A transfer switch has hot 400 V parts below and electronics above. We need the carrier between them, loaded on the bench and slid in from behind; 1,000 a year. Millimetres: x from the middle, y from the face, z from the underside.

- Boards (centre x, y; underside z): 230×130 at 0, 67, 229; 88×136 at 163, 74, 229; 360×70 at −12.5, 371, 199. Two 104×72 stand at the right wall: y 251 and 357, z 248.
- Two supplies 102.5 tall: x −94 and 36, y 265. Lid: z 307.3.
- Below, transformers reach z 189.5 at y 115–145; behind them, 181.5.
- Fuse carriers pull up in three areas 24×96: x −169.5, −39.5, 90.5, y 253.
- A hand draws leads up at −164, 80; others rise behind.
- Fixings: walls at ±213.3, M4; front panel, M3 at x ±187, z 211; rear prop, top z 189, M4 at x −150, 0, 150, y 418.

No single level suits both halves. A flat sheet on the rear prop, whose top is at 189 mm, would run into the transformers, which reach 189.5 mm. A flat sheet at the front boards' level would lift the supplies to 220.5 + 102.5 = 323 mm, through the lid at 307.3. So the sheet has two levels, with top faces at 220.5 and 190.5 mm, joined by a 60° slope. The supplies then end at 293 mm.

It is galvanised steel, 1.5 mm, laser cut and folded. Flanges 18 mm high stiffen the sides and take pressed-in M4 nuts. They leave 0.2 mm to each wall, so the loaded sheet still slides in. At the rear right the flange rises to z 285 and carries the two upright boards. The front edge turns down against the panel.

Three openings of 46 × 106 mm let the fuses out, and one of 80 × 88 mm admits a hand. They can be closed with small plates. The M4 nuts for the fuse openings' plates sit 60 − 53 = 7 mm from the openings' ends; a pressed-in M4 nut needs about 7 mm, or the edge bulges and the nut grips poorly. Openings of 108 mm would leave only 6 mm. The fuse carriers, which take up 96 mm, still pass. Four 18 mm holes take grommets for wires that rise at the rear.

The part in build123d (millimetres):

```python
"""Partition. Two levels joined by a slope, between the power and the control chamber; its tall right flange carries the surge boards."""

import math
from build123d import *

SIDES = (-1, 1)
UP = (0, 0, 1)
FRONT = (0, -1, 0)
BACK = (0, 1, 0)
LEFT = (-1, 0, 0)
RIGHT = (1, 0, 0)
HANGING = (Align.CENTER, Align.CENTER, Align.MAX)
CLEAR = {2.5: 2.9, 3: 3.4, 4: 4.5, 5: 5.5, 6: 6.6, 8: 8.4, 10: 11, 12: 13.5}
CLINCH = {3: (4.2, 6.3, 1.5), 4: (5.4, 7.9, 2), 5: (6.4, 8.7, 2), 6: (8.7, 11, 4), 8: (10.5, 12.7, 5.5)}  # hole, body, height
STANDOFF_D, STANDOFF_H = 4.2, 10
GROMMET_HOLE = 18
T = 1.5  # sheet; its cut edges are brushed, and drawn square
R = 1.5  # inside bend radius
BEND = R + T
WIDTH = 433
HALF = WIDTH / 2
FIT = 0.2  # on each face of a side wall, for paint and the scatter of the bends
WALL = HALF - T - FIT  # outer face of a side wall
INSIDE = WALL - T
NEST = INSIDE - FIT  # outer face of what stands between the walls
LAP = 2 * T + FIT  # over a wall and a flange
FLANGE = 18
FACE_SCREW_X = 187
PANEL_SCREW_Z = 211
PHASE_PITCH = 130
PHASE_X = (-PHASE_PITCH, 0, PHASE_PITCH)  # C, B, A
LOAD_X = [x - PHASE_PITCH / 4 for x in PHASE_X]
BOARD_T = 1.6
PORT_Z = 230.6
MODULE_SHIFT, MODULE_Y = 20, 255  # to the right of its load terminal
MODULE_X = [x + MODULE_SHIFT for x in LOAD_X]
SIDE_START = 25
SIDE_SCREW = 10
SHELF_Z = PORT_Z - BOARD_T - STANDOFF_H + T  # top of the partition's front level
SLOPE_Y, SLOPE_H, SLOPE_ANGLE = 166, 30, 60
STEP_Y, STEP_Z = SLOPE_Y + SLOPE_H / math.tan(math.radians(SLOPE_ANGLE)), SHELF_Z - SLOPE_H  # front edge and top of its rear level
PARTITION_END = 425
SHELF_SCREW_Y, STEP_SCREW_Y = (50, 150), (225, 385)
SUPPORT_Y = 408
PROP_SCREW_X, PROP_SCREW_Y = (-150, 0, 150), 418
RAIL_Y = 163
RAIL_SCREW_X = (-170, 0, 170)
CONTROL_AT = (0, 67)
CONTROL_HOLES = [(x, y) for y in (-38, 59) for x in (-105, -35, 35, 105)]
SENSE_AT = (163, 74)
SENSE_HOLES = [(x, y) for y in (-63, 0, 63) for x in (-39, 39)]
GATE_AT = (MODULE_X[1], 371)
GATE_HOLES = [(x, y) for y in (-30, 30) for x in (-175, -58, 58, 175)]
SURGE_Y = (251, 357)
SURGE_Z = 248
SURGE_HOLES = [(x, y) for y in (-31, 31) for x in (-40, 40)]
WING_Y, WING_TOP, WING_SCREW_Z = 205, 285, 272  # the partition's tall flange, which carries them
SUPPLY_X = (-94, 36)
SUPPLY_Y = 265
CARRIER_SCREW_AT = [(11, s * 38) for s in SIDES]
EARTH_STUD_AT = (-38, -70)
HATCH_AT, HATCH_HOLE, HATCH_CORNER = (-24, -2), (46, 106), 16  # from each module
HATCH_SCREW_Y = 60  # leaves its M4 nuts the 7 they need to the end of the opening
GLAND_AT = (-164, 80)
HAND_HOLE = (80, 88)
GLAND_SCREW_Y = 51.5
TAP_RISER_AT = (190, 376)
GATE_RISER_AT = (-4, 72)
MOUNT_HOLE = 4.8
TAP_TIE_Y = (320, 275)
SURGE_TIES = ((175, 258), (142, 305), (142, 220))


def at(x=0, y=0, z=0, way=UP):
    """A place whose z axis points along way."""
    return Location(Plane((x, y, z), x_dir=(0, 1, 0) if way[0] else (1, 0, 0), z_dir=way))


def lifted(places, height):
    """The same places, further out along their axes."""
    return [place * Pos(0, 0, height) for place in places]


def behind(places, grip):
    """The places on the far side of a grip, facing the other way."""
    return [place * Pos(0, 0, -grip) * Rot(180, 0, 0) for place in places]


def on_walls(spots, x=WALL):
    return [at(s * x, y, z, (s, 0, 0)) for s in SIDES for y, z in spots]


ENDWAYS = Rot(0, 0, 90)
PANEL_SCREWS = [at(s * FACE_SCREW_X, 0, PANEL_SCREW_Z, FRONT) for s in SIDES]
PROP_SCREWS = [at(x, PROP_SCREW_Y, STEP_Z) for x in PROP_SCREW_X]
PARTITION_SCREWS = on_walls([(y, SHELF_Z - T + SIDE_SCREW) for y in SHELF_SCREW_Y] + [(y, STEP_Z - T + SIDE_SCREW) for y in STEP_SCREW_Y])
PARTITION_SCREWS += [at(WALL, sum(SURGE_Y) / 2, WING_SCREW_Z, RIGHT)]
RAIL = at(0, RAIL_Y, SHELF_Z)
RAIL_SCREWS = [RAIL * at(x, -SIDE_SCREW, T) for x in RAIL_SCREW_X]
GLAND = at(*GLAND_AT, SHELF_Z)
GLAND_SCREWS = [GLAND * at(0, s * GLAND_SCREW_Y, T) for s in SIDES]
CARRIERS = [at(x, SUPPLY_Y, STEP_Z) for x in SUPPLY_X]
CARRIER_SCREWS = [plate * at(x, y, T) for plate in CARRIERS for x, y in CARRIER_SCREW_AT]
HATCHES = [at(x, MODULE_Y, STEP_Z) * at(*HATCH_AT) for x in MODULE_X]
HATCH_SCREWS = [hatch * at(0, s * HATCH_SCREW_Y, T) for hatch in HATCHES for s in SIDES]
PARTITION_NUTS = behind(PARTITION_SCREWS, LAP) + behind(RAIL_SCREWS + GLAND_SCREWS + CARRIER_SCREWS + HATCH_SCREWS, 2 * T)
CONTROL = at(*CONTROL_AT, SHELF_Z - T + STANDOFF_H)
SENSE = at(*SENSE_AT, SHELF_Z - T + STANDOFF_H)
GATE = at(*GATE_AT, STEP_Z - T + STANDOFF_H)
BOARD_STANDOFFS = [board * at(x, y, -STANDOFF_H) for board, holes in ((CONTROL, CONTROL_HOLES), (SENSE, SENSE_HOLES), (GATE, GATE_HOLES)) for x, y in holes]
SURGES = [at(NEST - STANDOFF_H, y, SURGE_Z, LEFT) for y in SURGE_Y]
SURGE_STANDOFFS = [board * at(x, y, -STANDOFF_H) for board in SURGES for x, y in SURGE_HOLES]
EARTH_STUDS = [plate * at(*EARTH_STUD_AT, -T) for plate in CARRIERS]
GROMMETS = [at(x, MODULE_Y, STEP_Z) * at(*GATE_RISER_AT) for x in MODULE_X] + [at(*TAP_RISER_AT, STEP_Z)]
STEP_MOUNTS = [at(TAP_RISER_AT[0], y, STEP_Z) * ENDWAYS for y in TAP_TIE_Y] + [at(x, y, STEP_Z) * ENDWAYS for x, y in SURGE_TIES]


def across(y):
    """The plane at y, with x to the right and z up; it looks to the front."""
    return Plane.XZ.offset(-y)


def folded(plane, path, thick=T, radius=R):
    """Section of a folded sheet. The path is one face; the metal lies to its left."""
    points = [Vector(p) for p in path]
    ways = [(b - a).normalized() for a, b in zip(points, points[1:])]
    lefts = [Vector(-w.Y, w.X) for w in ways]
    others = [p + (a + b) * (thick / (1 + a.dot(b))) for p, a, b in zip(points, lefts[:1] + lefts, lefts + lefts[-1:])]
    with BuildSketch(plane) as section:
        Polygon(*points, *reversed(others), align=None)
        for k in range(1, len(ways)):
            inner, outer = (others[k], points[k]) if ways[k - 1].cross(ways[k]).Z > 0 else (points[k], others[k])
            fillet(section.vertices().sort_by_distance(inner)[0], radius)
            fillet(section.vertices().sort_by_distance(outer)[0], radius + thick)
    return section.sketch


def pierce(places, d, depth=T):
    """Holes from the face at each place into the metal."""
    with Locations(*places):
        Cylinder(d / 2, depth, align=HANGING, mode=Mode.SUBTRACT)


levels = ((SHELF_Z, SIDE_START, SLOPE_Y - 5, None), (STEP_Z, WING_Y, SUPPORT_Y - 5, WING_TOP))
with BuildPart() as partition:
    path = [(PARTITION_END, STEP_Z), (STEP_Y, STEP_Z), (SLOPE_Y, SHELF_Z), (T, SHELF_Z), (T, SHELF_Z - FLANGE)]
    extrude(folded(Plane.YZ, path), NEST - BEND - 1, both=True)
    for z, start, end, wing in levels:
        under, top = z - T, z - T + FLANGE
        extrude(folded(across(start), [(-NEST, top), (-NEST, under), (NEST, under), (NEST, wing or top)]), end - start, dir=BACK)
    pierce(PARTITION_NUTS, CLINCH[4][0])
    pierce(behind(PANEL_SCREWS, 2 * T), CLINCH[3][0])
    pierce(lifted(BOARD_STANDOFFS + SURGE_STANDOFFS, T), STANDOFF_D)
    pierce(PROP_SCREWS, CLEAR[4])
    pierce(lifted(EARTH_STUDS, T), 4)
    pierce(GROMMETS, GROMMET_HOLE)
    pierce(STEP_MOUNTS, MOUNT_HOLE)
    with BuildSketch(Plane(GLAND)):
        RectangleRounded(*HAND_HOLE, 8)
    with BuildSketch(*HATCHES):
        RectangleRounded(*HATCH_HOLE, HATCH_CORNER)
    extrude(amount=-T, mode=Mode.SUBTRACT)

result = partition.part
```
